Everything in the robot's panning head, about 5 kg, stands on this floor. Datum: pan axis, y forward.

- A fixed hub, 105 mm in diameter, passes through the middle. A rubber V-ring on it keeps water out: its lip wipes the floor's underside, at up to 118 mm in diameter.
- Bearing housing: six M4 on a 134 mm circle, the first on x; 4 mm dowels at (0, ±67).
- Pan motor: posts with 7 mm spigots at (±60, -58) and (0, -116). Its pinion, at (0, -84), meshes with a gear on the pan axis; hold that distance within 0.1 mm.
- Two more such posts at (±60, 58).
- Camera brackets: M4 at (±45, 92) and (±45, 158).
- Network switch: M4 at (-104, -10) and (-104, 30).
- Circuit board: M3 at x = 80 and 126, y = -45 and 85.
- Hood: M4 at x = ±142, y = -125, 10 and 145. It is 318 mm wide, from y = -160 to 186, and seals on the floor's rim.

Outdoors; 60 a year.

All interfaces lie in one plane, so a flat sheet will do: 3 mm 5052 aluminium, laser-cut to 306 × 338 mm with 6 mm corners. It stays inside the hood's outline all round.

Only the gear mesh needs precision. The dowel at (0, -67), 17 mm from the pinion's axis, stands in a hole reamed to 4.02 mm. That hole and the 7 mm holes for the posts are reamed in one jig, which fixes the gears' distance without any setting. Two tight dowel holes would jam if housing and floor differed slightly, so the front one is a slot, 6 × 4.2 mm, along y. It stops the housing from turning and leaves its position to the rear dowel.

The middle hole is 110 mm and clears the hub by 2.5 all round; the V-ring's lip runs on flat sheet about 3 mm outside it. M4 screws get 4.5 mm holes. The board's get 4.2 mm ones, for pressed-in standoffs. Outer edges and those of the middle hole are broken by 0.3 mm, since hands meet them; so are the slot's.

The model, in OpenSCAD:

```openscad
/* Head floor. The housing's rear dowel stands in a reamed hole and sets the gears' centres; the front one stands in a slot along their line.
z is the height above the ground with the head lowered: the floor's underside lies at 808. */

$fn = 96;
eps = 0.01;

CLEAR_4 = 4.5;
CLINCH_HOLE_3 = 4.2;
EDGE_BREAK = 0.3;  // for edges that a hand meets; round holes that take fixings stay square
HEAD_BOARD = [56, 140];
MODULE_SCREWS = [[0, -20], [0, 20]];
HEAD_X = 159;
HEAD_Y0 = -160;
HEAD_Y1 = 186;
HEAD_Z0 = 808;
FLOOR_T = 3;
HOOD_SCREWS = [for (x = [-142, 142], y = [-125, 10, 145]) [x, y]];
PAN_BEARING = [100, 116, 8];
HOUSING_PCD = 134;
DOWEL_HOLE = 4.02;  // in the head's floor, for the housing's ISO 8734 4 m6 pins
DOWEL_SLOT = [6, 4.2];
PAN_POSTS = [[-60, -58], [60, -58], [0, -116]];
POST_SPIGOT = 7;
CAGE_POSTS = [[-60, 58], [60, 58]];
TILT_BRACKET_X = 40;
TILT_BRACKET_T = 10;
TILT_FEET = [92, 158];
HEAD_BOARD_AT = [103, 20];
SWITCH_AT = [-104, 10];

function circle_of(diameter, count, start = 0) =
    [for (k = [0 : count - 1]) let (a = start + 360 * k / count) diameter / 2 * [cos(a), sin(a)]];

function about(at, points) = [for (p = points) at + p];

function corners(size, margin) =
    [for (i = [-1, 1], j = [-1, 1]) [i * (size[0] / 2 - margin), j * (size[1] / 2 - margin)]];

HOUSING_SCREWS = circle_of(HOUSING_PCD, 6);
HOUSING_PINS = circle_of(HOUSING_PCD, 2, 90);
HEAD_SCREWS = corners(HEAD_BOARD, 5);

module oblong(w, l, r) {
    offset(r = r) square([w - 2 * r, l - 2 * r], center = true);
}

module holes(d, points) {
    for (p = points) translate(p) circle(d = d);
}

module floor_outline(inset = 0) {
    translate([0, (HEAD_Y0 + HEAD_Y1) / 2 - 2])
        oblong(2 * (HEAD_X - 6 - inset), HEAD_Y1 - HEAD_Y0 - 8 - 2 * inset, 6 - inset);
}

// The sheet with both edges of its outline broken.
module sheet() {
    hull() {
        linear_extrude(FLOOR_T) floor_outline(EDGE_BREAK);
        translate([0, 0, EDGE_BREAK])
            linear_extrude(FLOOR_T - 2 * EDGE_BREAK) floor_outline();
    }
}

// Cutter for a round hole, or a slot along y, with both edges broken.
module broken_opening(d, travel = 0) {
    ends = travel > 0 ? [-travel / 2, travel / 2] : [0];
    hull() for (y = ends)
        translate([0, y, -eps]) cylinder(d = d, h = FLOOR_T + 2 * eps);
    hull() for (y = ends)
        translate([0, y, -eps])
            cylinder(r1 = d / 2 + EDGE_BREAK + eps, r2 = d / 2 - eps, h = EDGE_BREAK + 2 * eps);
    hull() for (y = ends)
        translate([0, y, FLOOR_T - EDGE_BREAK - eps])
            cylinder(r1 = d / 2 - eps, r2 = d / 2 + EDGE_BREAK + eps, h = EDGE_BREAK + 2 * eps);
}

module fixing_holes() {
    holes(CLEAR_4, concat(HOOD_SCREWS, HOUSING_SCREWS, about(SWITCH_AT, MODULE_SCREWS)));
    holes(DOWEL_HOLE, [HOUSING_PINS[1]]);
    holes(POST_SPIGOT, concat(PAN_POSTS, CAGE_POSTS));
    holes(CLEAR_4, [for (side = [-1, 1], y = TILT_FEET) [side * (TILT_BRACKET_X + TILT_BRACKET_T / 2), y]]);
    holes(CLINCH_HOLE_3, about(HEAD_BOARD_AT, HEAD_SCREWS));
}

translate([0, 0, HEAD_Z0])
    difference() {
        sheet();
        broken_opening(PAN_BEARING[0] + 10, $fn = 192);
        translate(HOUSING_PINS[0])
            broken_opening(DOWEL_SLOT[1], DOWEL_SLOT[0] - DOWEL_SLOT[1]);
        translate([0, 0, -eps])
            linear_extrude(FLOOR_T + 2 * eps) fixing_holes();
    }
```
